Four fingers of a robot hand each hinge on a support at the top edge of the palm's chassis plate: 1,200 supports a year. Datum: the finger's root axis, along x; y toward the palm, z up the finger.

- Root: two finger plates swing beside the support, clamped on a sleeve 3.96 mm in diameter and 6.15 mm long that turns in it.
- Link anchor: an M2 screw at y 8.2, z -5.7 clamps a 5 mm spacer against the +x face. The spacer must not shift.
- Chassis: 2.5 mm plate from y 4.5 to 7. Its edge has a notch 6.3 mm wide and 1 mm deep, with its floor at z -10.5. M2 threads at z -13.5 and -22 take M2 x 8 screws from the palm side.

If the finger stalls closed, the forces add up to 90 N along z, on a line 11 mm behind the root axis and up to 8 mm to the -x side of the foot's middle. The finger must not twist on the plate.

The sleeve's 6.15 mm length makes the support 6 mm wide, with 0.15 mm of end play. That is too thick for folded sheet, so it is milled from 6061 bar, with the root hole reamed to 4 mm.

A step rests on the notch's floor and a foot lies on the plate's palm side. The notch, with 0.15 mm each side, limits the finger's twist but does not stop it. At stall 90 × 8 = 720 N mm turns the support, and each screw would have to hold √(45² + 85²) = 96 N by friction, which an M2 screw cannot be trusted to do. If they slip, the finger turns (0.15 + 0.2) / 12.5 = 0.028, or 1.6°, before the notch and the lower screw hold it. So the foot and step are bonded to the plate as well as screwed, with a thin coat of toughened epoxy, which takes less than 6 MPa, on faces roughened and wiped with solvent. The finger is held straight until the epoxy sets, and after that the support comes off only with heat. A 2.6 mm relief in the inner corner clears the plate's edge.

The foot is 5.5 mm thick, so an M2 x 8 screw uses the plate's full 2.5 mm of thread. At stall the foot pries on its lower end, where the seat stops at z -24, and the upper screw takes 90 × 18 × 10.5 / (10.5² + 2²) = 149 N, or 72 MPa.

A recess 5.1 mm wide and 0.5 mm deep holds the spacer in place.

CAD program (FreeCAD, mm):

```python
"""Finger support, screwed and bonded to the palm chassis."""

import math
import FreeCAD as App
import Part
from FreeCAD import Vector

COVER_T, CHASSIS_T = 1.5, 2.5
M2 = 2
M2_LOOSE = 2.4
COVER_Y = -17
BACK_GAP = 20
CHASSIS_Y = COVER_Y + COVER_T + BACK_GAP
SEAT_Y = CHASSIS_Y + CHASSIS_T
NOTCH_Z = -10.5
ANCHOR = (10, 125)
PIVOT_D = 4
SHOULDER_D = 5
RECESS_D, RECESS_H = SHOULDER_D + 0.1, 0.5  # locates the anchor spacer
HUB_R = 3.5
SUPPORT_W, FOOT_T, FOOT_END, FOOT_SCREWS, RELIEF_D = 6, 5.5, -24.5, (-13.5, -22), 2.6

X_DIR = Vector(1, 0, 0)
Y_DIR = Vector(0, 1, 0)


def polar(radius, angle):
    return Vector(radius * math.sin(math.radians(angle)), radius * math.cos(math.radians(angle)), 0)


def on_side(x, point):
    return Vector(x, point.x, point.y)


def rounded_polygon(points, radii):
    """Face with rounded corners; a negative radius cuts a round relief centred on the corner."""
    corners = []
    for i, (point, radius) in enumerate(zip(points, radii)):
        to_previous = (points[i - 1] - point).normalize()
        to_next = (points[(i + 1) % len(points)] - point).normalize()
        bisector = (to_previous + to_next).normalize()
        if radius > 0:
            half = to_previous.getAngle(to_next) / 2
            reach = radius / math.tan(half)
            middle = point + bisector * (radius / math.sin(half) - radius)
        else:
            reach = -radius
            middle = point + bisector * radius
        corners.append((point + to_previous * reach, middle, point + to_next * reach))

    edges = []
    for i, (start, middle, end) in enumerate(corners):
        edges.append(Part.Arc(start, middle, end).toShape())
        edges.append(Part.LineSegment(end, corners[(i + 1) % len(corners)][0]).toShape())
    return Part.Face(Part.Wire(edges))


def finger_support_profile():
    back = SEAT_Y + FOOT_T
    outline = [(-HUB_R, HUB_R), (-HUB_R, -3), (2, NOTCH_Z), (SEAT_Y, NOTCH_Z), (SEAT_Y, FOOT_END), (back, FOOT_END), (back, -3), (CHASSIS_Y, HUB_R)]
    points = [Vector(-SUPPORT_W / 2, y, z) for y, z in outline]
    relief = -RELIEF_D / 2  # clears the chassis' edge
    return rounded_polygon(points, [HUB_R, 3, 2, relief, 0.5, 1, 3, 3])


support = finger_support_profile().extrude(Vector(SUPPORT_W, 0, 0))

anchor = polar(*ANCHOR)
holes = [
    Part.makeCylinder(PIVOT_D / 2, SUPPORT_W + 2, Vector(-SUPPORT_W / 2 - 1, 0, 0), X_DIR),
    Part.makeCylinder(M2 / 2, SUPPORT_W + 2, on_side(-SUPPORT_W / 2 - 1, anchor), X_DIR),
    Part.makeCylinder(RECESS_D / 2, RECESS_H + 1, on_side(SUPPORT_W / 2 - RECESS_H, anchor), X_DIR),
]
for z in FOOT_SCREWS:
    holes.append(Part.makeCylinder(M2_LOOSE / 2, FOOT_T + 2, Vector(0, SEAT_Y - 1, z), Y_DIR))

for hole in holes:
    support = support.cut(hole)

result = support.removeSplitter()
Part.show(result)
```
